Four uprights stand at the corners of a delivery vehicle's battery bay and tie its lower frame to its upper one. Heights are from the road; x points from the bay toward the nearer wheel.

- Stands on a cross member whose top is at 183 mm, and meets another whose underside is at 509 mm. Both are 40 mm wide tubes.
- A side rail, 40 mm wide, butts against the bay side of its foot. The rail's top is at 193 mm, so it covers the post's lowest 10 mm there.
- A third cross member, 40 mm square, is welded to its inner side with its axis at 242 mm. Under braking it brings about 1 kN along x and 0.9 kN vertically.
- The wheel's liner is fixed to the side that faces the wheel, on the centreline at 280 mm, by a 4.2 mm tapping screw.
- It becomes part of a welded frame; stones and salt water reach it.
- 800 a year.

Strength hardly matters here. The sideways 1 kN enters 59 mm above the foot of a 326 mm post and bends it with about 48 N m; a 40 x 40 x 2 tube has 3.5 cm³, so that is 14 MPa.

What sets the section is the joints. At 40 mm square, its sides lie flush with the cross members above and below, and the third member meets a face of its own width. One tube size then serves for the lot. The seams are less simple: the tubes' corners are rounded to 4 mm, so on the two flush sides of each joint the wall's end stands over a rounded corner. The gap there opens from 0.5 mm at the wall's inside to 4 mm at its outside, and the weld has to fill it. On the bay side of the foot the side rail hides that seam, so the rail's end must be welded to the post instead.

It is sawn square to 326 mm from S235, which welds without special care. The only machining is a 3.3 mm pilot hole for the liner's screw, 66 mm below the middle, in one wall. The hole makes the post directional, so it is placed with that side toward the wheel. By turning it, the same piece fits all four corners.

The model, in build123d:

```python
"""Post. Its origin is at its middle, 346 mm above the road; +x faces the wheel and +z is up."""

from functools import cache
from build123d import *

SKIN = 3
DECK_Z = 612
SILL_Z = 140
TUBE = 40
TUBE_WALL = 2
TUBE_R = 4
RAIL_H = 60
RAIL_TOP, LOW_Z = DECK_Z - SKIN, SILL_Z + SKIN
RAIL_Z = RAIL_TOP - RAIL_H
LOW_TOP = LOW_Z + TUBE
OUTRIGGER_H = 25
LINER_R = 304
LINER_Z = RAIL_TOP - OUTRIGGER_H - LINER_R
PILOT = 3.3
X, Y, Z = Vector(1, 0, 0), Vector(0, 1, 0), Vector(0, 0, 1)


def at(x, y, z, axis=Z, across=None):
    """A place whose z runs along axis."""
    axis = Vector(axis).normalized()
    return Plane((x, y, z), x_dir=across or (Y if abs(axis.X) > 0.9 else X - axis * axis.X), z_dir=axis).location


def rod(d, z0, z1, place=Location()):
    return place * Solid.make_cylinder(d / 2, z1 - z0, Plane.XY.offset(z0))


def holes(places, d, depth, above=0):
    add([rod(d, -depth, above, place) for place in places], mode=Mode.SUBTRACT)


def box_tube(plane, w, h, length, wall=TUBE_WALL, radius=TUBE_R):
    with BuildPart() as part:
        with BuildSketch(plane):
            RectangleRounded(w, h, radius)
            RectangleRounded(w - 2 * wall, h - 2 * wall, radius - wall, mode=Mode.SUBTRACT)
        extrude(amount=length / 2, both=True)
    return part.part


POST_MID = (LOW_TOP + RAIL_Z - TUBE) / 2


@cache
def make_post():
    with BuildPart() as part:
        add(box_tube(Plane.XY, TUBE, TUBE, RAIL_Z - TUBE - LOW_TOP))
        holes([at(TUBE / 2, 0, LINER_Z - POST_MID, X)], PILOT, 4)
    return part.part


result = make_post()
```
